- Carries the seat of a training machine out from a sliding carriage.
- Datum: the beam's axis on the carriage's rear face. This face is 110 mm wide and leans 14.5° from upright, top forward.
- The beam rises rearward at 17° from level.
- A seat plate, 180 mm long and 160 mm wide, is welded on top, centred 238 mm along the beam. The pad above reaches from 53 to 373 mm.
- The pad's screws enter from below, 65 mm either side of the beam's axis, with 16 mm washers.
- Load: a 1,570 N user, who may sit on the pad's rear edge.
- Indoor, sweat.
- 400 a year.

With the user on the rear edge, the load acts 373 × cos 17° = 357 mm out, or 560 Nm at the carriage. A 100 × 50 × 3 tube in S235, lying flat, sees 560 Nm / 13.9 cm³ = 40 MPa there.

Lying flat matters more than depth: the 100 mm width supports most of the seat plate against tipping sideways. It still leaves 7 mm between the tube's side and the screws' washers, so a key reaches them from below.

The saw cuts the front end 2.5° off square, the difference between the beam's slope and the square to the carriage's face. The rear end is square and open for a stock tube plug. At 383 mm the tube ends 10 mm behind the pad. It needs no holes, and is powder-coated after welding.

The part in CadQuery (millimetres):

```python
"""Seat beam. The origin is the datum; z runs rearward along the beam's axis, and x points to its underside, away from the seat plate."""

from math import radians, tan
import cadquery as cq

WALL, CORNER = 3, 10  # the round-cornered tube of gym frames
FLAT_TUBE = (50, 100)
SPINE_LEAN = 14.5
SEAT_SLOPE = 17
BEAM_LENGTH = 383


def mitre(angle, face_angle):
    """The saw's angle for a tube in direction angle that ends on a face."""
    return (face_angle - angle) % 180 - 90


SPINE_ANGLE = 90 + SPINE_LEAN

width, depth = FLAT_TUBE
rise = width * tan(radians(mitre(SEAT_SLOPE, SPINE_ANGLE)))

tube = (
    cq.Workplane("XY", origin=(0, 0, -width))
    .box(width, depth, BEAM_LENGTH + width, centered=(True, True, False))
    .edges("|Z")
    .fillet(CORNER)
    .faces("<Z or >Z")
    .shell(-WALL)
)

# the mitred end, which meets the carriage's rear face
waste = (
    cq.Workplane("XZ")
    .polyline([(-width, -rise), (width, rise), (width, -2 * width), (-width, -2 * width)])
    .close()
    .extrude(depth, both=True)
)

result = tube.cut(waste)
```
